- Hub of a cart's swinging wheel carrier; it turns a few degrees on a fixed 20 mm pin.
- Datum: y along the pin, from the inner fork face.
- Fork faces at y 0 and 144.
- Two flanged bushes, one at each end: 25 mm outside, pressed in, 22 mm long, flanges 2 mm thick. Each end needs 0.75 mm of float.
- The carrier's arm, a 10 mm plate with a 35.3 mm hole, is welded on at y 119 to 129.
- Load: 3.1 kN across the pin, acting 21 mm outside the arm's middle plane.
- Grit from the floor; greased for long intervals.
- 1,200 a year.

The fork is 144 mm wide. Two flanges and two floats take 5.5 mm, so the tube is 138.5 mm long. Using the whole width sets the bushes as far apart as possible, which keeps the wheel upright. The load lies 15 mm outside the middle of the outer bush, which therefore takes about 3.5 kN, or 8 MPa on the 20 mm pin.

The outside is 35 mm to suit the arm, and with a 25 mm bore 5 mm of wall remains. The offset load bends the tube by at most 65 N m, or 21 MPa, so weldable S355 is ample.

It is sawn from thick-walled tube. Welding the arm on would distort a finished bore, so both bush seats are drilled and reamed in one pass afterwards. A 0.5 mm chamfer at each end leads the bushes in. The 94.5 mm between them holds grease.

CAD program (OpenSCAD, mm):

```openscad
// Pivot tube. Reamed through for the bushes after welding; the room between them is packed with grease.
//
// Drawn along z from its inner end, which lies at y 2.75 in the fork.

$fn = 96;

DECK_T = 3;
SPINE_HALF = 141;
COVER_PLAY = 1;                             // with DECK_T, sets the inner fork face back from SPINE_HALF
SPINE_OUT = SPINE_HALF - DECK_T - COVER_PLAY;
TUBE = 30;
BEARER_Y = 266;
PIVOT_TUBE_D = 35;
BUSH_D = 25;
BUSH_FLANGE = [32, 2];                      // diameter, thickness
END_FLOAT = 0.75;
PIVOT_TUBE_Y = SPINE_OUT + END_FLOAT + BUSH_FLANGE[1];
LUG_Y = BEARER_Y + TUBE / 2;
PIVOT_TUBE_L = LUG_Y - END_FLOAT - BUSH_FLANGE[1] - PIVOT_TUBE_Y;
BORE_CHAMFER = 0.5;

// Half section of the wall, with the bore chamfered at both ends
rotate_extrude()
    polygon([
        [BUSH_D / 2 + BORE_CHAMFER, 0],
        [PIVOT_TUBE_D / 2, 0],
        [PIVOT_TUBE_D / 2, PIVOT_TUBE_L],
        [BUSH_D / 2 + BORE_CHAMFER, PIVOT_TUBE_L],
        [BUSH_D / 2, PIVOT_TUBE_L - BORE_CHAMFER],
        [BUSH_D / 2, BORE_CHAMFER]
    ]);
```
